A measuring linkage on a wearer's sound leg needs its upper bar, from the knee hinge to the thigh unit. The knee axis is the datum; 90° points up the thigh.

- **Hinge:** a 21 mm ball bearing rests with its outer ring on the bar's outer face, and a 14.5 mm shaft passes through. The bearing's case is 38 mm across, held by three M3 screws on a 31 mm circle.
- **End stops:** the lower bar carries a finger 8 mm wide that points to 90° with the leg straight and turns to 210° at full bend. Two 6 mm dowel pins at 21 mm radius have to stop it there.
- **Thigh unit:** a channel 28.1 mm wide, which starts as low as 97 mm; a sensor then closes its top at 210 mm. Two M5 screws 20 mm apart enter from the leg's side, and their place must shift by 50 mm in 10 mm steps.

Worst load: 30 N sideways at the lower bar's end, 259 mm below the axis. Three a year.

A flat bar does everything here, so I laser-cut it from 6 mm plate and drill the holes that need accuracy.

The knee end is a 27 mm radius, wide enough for the case and both pins. A 19 mm bore clears the shaft and leaves a 1 mm ledge under the bearing's outer ring. For the finger to stop at 90° and 210°, the pins stand 19.5° beyond it, at 70.5° and 229.5°. Their holes are reamed to 0.02 mm under size for a press fit, because a drill alone would leave them too wide.

By 94 mm the bar has narrowed from 44 to 27.8 mm, and above that it slides into the channel. Eight M5 threads from 110 to 180 mm give two screws six positions.

At the longest setting the first screw sits at 160 mm. The moment there is 30 × 419 = 13 N m, which makes 92 MPa. Strength alone would allow a softer alloy. I take 7075-T6 because the M5 threads have only 6 mm to hold in.

The part in CadQuery (millimetres):

```python
"""Left thigh bar. Z is the knee axis and points away from the leg, Y runs up the thigh; the bar's outer face is z = 24."""

import math
import cadquery as cq

LEFT_RANGE = 120
PRESS = 0.02
SLIDE_W, SLIDE_PLAY, SLIDE_PITCH = 28, 0.1, 10
THIGH_SLIDE_Y = (47, 208)
THIGH_ROW = [(0, 110 + SLIDE_PITCH * k) for k in range(8)]
LEFT_BAR_Z, LEFT_BAR_W, LEFT_END_R, LEFT_NECK_Y = (18, 24), 44, 27, 94
LEFT_CASE_PCD = 31
LEFT_RING_BORE = 19
LEFT_STOP_R = 21
LEFT_STOP_D = 6
FINGER_W = 8


def polar(radius, angle):
    return radius * math.cos(math.radians(angle)), radius * math.sin(math.radians(angle))


def circle_of(pcd, count, first=0):
    return [polar(pcd / 2, first + 360 * k / count) for k in range(count)]


def hull(z, *circles):
    """A closed line at level z round circles (x, y, radius), counter-clockwise; a negative radius is a hollow."""
    ways = [math.atan2(b[1] - a[1], b[0] - a[0]) - math.acos((a[2] - b[2]) / math.dist(a[:2], b[:2])) for a, b in zip(circles, circles[1:] + circles[:1])]
    outline = cq.Workplane("XY", origin=(0, 0, z))
    for k, (x, y, r) in enumerate(circles):
        sweep = (ways[k] - ways[k - 1]) % math.tau - math.tau * (r < 0)
        start, middle, end = [(x + r * math.cos(ways[k - 1] + sweep * f), y + r * math.sin(ways[k - 1] + sweep * f)) for f in (0, 0.5, 1)]
        outline = outline.lineTo(*start) if k else outline.moveTo(*start)
        outline = outline.threePointArc(middle, end)
    return outline.close()


LEFT_STOP_OFFSET = math.degrees(math.asin((FINGER_W + LEFT_STOP_D) / 2 / LEFT_STOP_R))
LEFT_STOPS = [polar(LEFT_STOP_R, a) for a in (90 - LEFT_STOP_OFFSET, 90 + LEFT_RANGE + LEFT_STOP_OFFSET)]
LEFT_CASE_SCREWS = circle_of(LEFT_CASE_PCD, 3, 30)

wide, narrow, top = LEFT_BAR_W / 2, SLIDE_W / 2 - SLIDE_PLAY, THIGH_SLIDE_Y[1]
bar = hull(
    LEFT_BAR_Z[0],
    (0, 0, LEFT_END_R),
    (wide - 4, LEFT_NECK_Y - 14, 4),
    (narrow + 6, LEFT_NECK_Y, -6),
    (narrow - 5, top - 5, 5),
    (5 - narrow, top - 5, 5),
    (-narrow - 6, LEFT_NECK_Y, -6),
    (4 - wide, LEFT_NECK_Y - 14, 4),
).extrude(LEFT_BAR_Z[1] - LEFT_BAR_Z[0])

bar = (
    bar.faces(">Z").workplane(origin=(0, 0, LEFT_BAR_Z[1]))
    .hole(LEFT_RING_BORE)
    .pushPoints(LEFT_CASE_SCREWS).hole(3)
    .pushPoints(LEFT_STOPS).hole(LEFT_STOP_D - PRESS)
    .pushPoints(THIGH_ROW).hole(5)
)

result = bar
```
